Each side of a robot's elbow gearbox is closed by a cheek that also holds the shaft's bush and ends the joint's travel; at two per robot, 240 are needed a year. From the gearbox's mid-plane, the housing has a 78 mm bore and a 92 mm round face at 26 mm, with five tapped M3 holes on an 85 mm circle (20 degrees above the horizontal and 35 degrees under it at both sides, and one at the bottom), the wheel's hub ends at 15.8 mm, the bush is 38 mm outside and 20 mm long with a 46 mm flange, 4 mm thick, that ends at 36 mm, and the link's strut turns at 36.2 mm. An 8 mm pin in the strut, 31 mm from the axis, reaches in to 27.5 mm and swings below the axis, from 15 degrees under the horizontal at one side to 15 degrees under it at the other; the two pins together stop 260 N·m, and the tooth forces put up to 4.3 kN on each bush.

Cover, bearing seat and end stop share one axis, so I make them one turned piece in 6061 and drill it in a jig. Only the stop groove is milled.

The flange is 91 mm across and 6 mm thick, which puts its face at 32 mm, under the bush's flange. A 77.95 mm spigot, 3 mm deep, centres it. Inside, a 48 mm hub runs on to 16.5 mm and gives the bush 14.5 mm of seat between its chamfers, at 4,300 / (38 × 14.5) = 7.8 MPa.

The groove is 9 mm wide and 5 mm deep, and 4 mm of metal remain below it, so the grease stays in. At the stop each pin presses with 260 / 0.031 / 2 = 4.2 kN on 8 × 4.5 mm, or 117 MPa, about half of what 6061-T6 yields at.

The round spigot holds no torque, though. Each cheek passes 130 N·m on to the housing, which is 130 / 0.0425 = 3.1 kN at the screws, and five stainless M3 screws that clamp with about 1.5 kN each hold only 5 × 1.5 × 0.15 = 1.1 kN by friction. With screws alone, the cheek would slip at a full stop and load them in shear. So two hardened 3 × 12 mm dowel pins take the torque, on the screws' circle, one at each end of the horizontal; they press with 3,100 / 2 / (3 × 6) = 86 MPa. They are pressed 6 mm into the housing, and the cheek's holes are reamed to 3.05 mm, so that it slides over them and the pins bear before the screws, which have 0.4 mm of play. I ask the housing's designer for the matching holes, two on each side, 3 mm in a press fit and 6.5 mm deep.

Groove, five screw holes and two pin holes are symmetrical about the vertical, so one piece serves both sides. M3 button heads stay 2.5 mm clear of the strut.

CAD program (CadQuery, mm):

```python
"""Elbow cheek. z runs outward along the shaft from the gearbox's mid-plane, and y points up."""

import math
import cadquery as cq

CLEAR = {3: 3.4, 4: 4.5, 5: 5.5, 6: 6.6, 8: 9}  # ISO 273
EDGE = 0.5  # lead-in chamfers
HOUSING_X = 32
BUSH = (30, 38, 20, 46, 4)  # ISO 2795: bore, outside, length, flange, its thickness
ELBOW_R = 46
ELBOW_X = 26
ELBOW_BORE = 78
CHEEK_SCREW_R = 42.5
CHEEK_SCREW_ANGLES = (20, 160, 215, 270, 325)
CHEEK_PIN_HOLE, CHEEK_PIN_ANGLES = 3.05, (0, 180)  # reamed to slide over the housing's 3 mm dowel pins, which take the stop's torque
ELBOW_RANGE, ELBOW_STOP_R, STOP_GROOVE, STOP_PLAY = (-165, -15), 31, 5, 0.5
ELBOW_STOP = (8.01, 20)


def ring_of(radius, angles):
    return [(radius * math.cos(math.radians(a)), radius * math.sin(math.radians(a))) for a in angles]


def stop_groove(body, radius, angles, d, depth):
    """The arc in which a stop pin of diameter d runs, and whose ends it meets at these angles."""
    play = math.degrees(STOP_PLAY / radius)
    start, end = min(angles) + play, max(angles) - play
    along = (start, (start + end) / 2, end)
    outer = ring_of(radius + d / 2 + STOP_PLAY, along)
    inner = ring_of(radius - d / 2 - STOP_PLAY, along)
    return (
        body.moveTo(*outer[0])
        .threePointArc(outer[1], outer[2])
        .tangentArcPoint(inner[2], relative=False)
        .threePointArc(inner[1], inner[0])
        .tangentArcPoint(outer[0], relative=False)
        .close()
        .cutBlind(-depth)
    )


# flange, spigot in the elbow's bore, and boss around the bush
cheek = (
    cq.Workplane("XY", origin=(0, 0, ELBOW_X))
    .circle(ELBOW_R - 0.5)
    .extrude(HOUSING_X - ELBOW_X)
    .edges("%CIRCLE")
    .chamfer(EDGE)
    .faces("<Z")
    .workplane()
    .circle((ELBOW_BORE - 0.05) / 2)
    .extrude(ELBOW_X - 23)
    .faces("<Z")
    .edges()
    .chamfer(EDGE)
    .faces("<Z")
    .workplane()
    .circle(48 / 2)
    .extrude(23 - 16.5)
    .faces("<Z")
    .edges()
    .chamfer(EDGE)
    .faces("<Z")
    .workplane()
    .hole(BUSH[1])
    .edges(cq.selectors.RadiusNthSelector(0))
    .chamfer(EDGE)
)

# screw and pin holes through the flange
cheek = (
    cheek.copyWorkplane(cq.Workplane("XY", origin=(0, 0, HOUSING_X)))
    .pushPoints(ring_of(CHEEK_SCREW_R, CHEEK_SCREW_ANGLES))
    .hole(CLEAR[3], HOUSING_X - ELBOW_X)
    .pushPoints(ring_of(CHEEK_SCREW_R, CHEEK_PIN_ANGLES))
    .hole(CHEEK_PIN_HOLE, HOUSING_X - ELBOW_X)
)

result = stop_groove(cheek, ELBOW_STOP_R, [180 - at for at in ELBOW_RANGE], ELBOW_STOP[0], STOP_GROOVE)
```
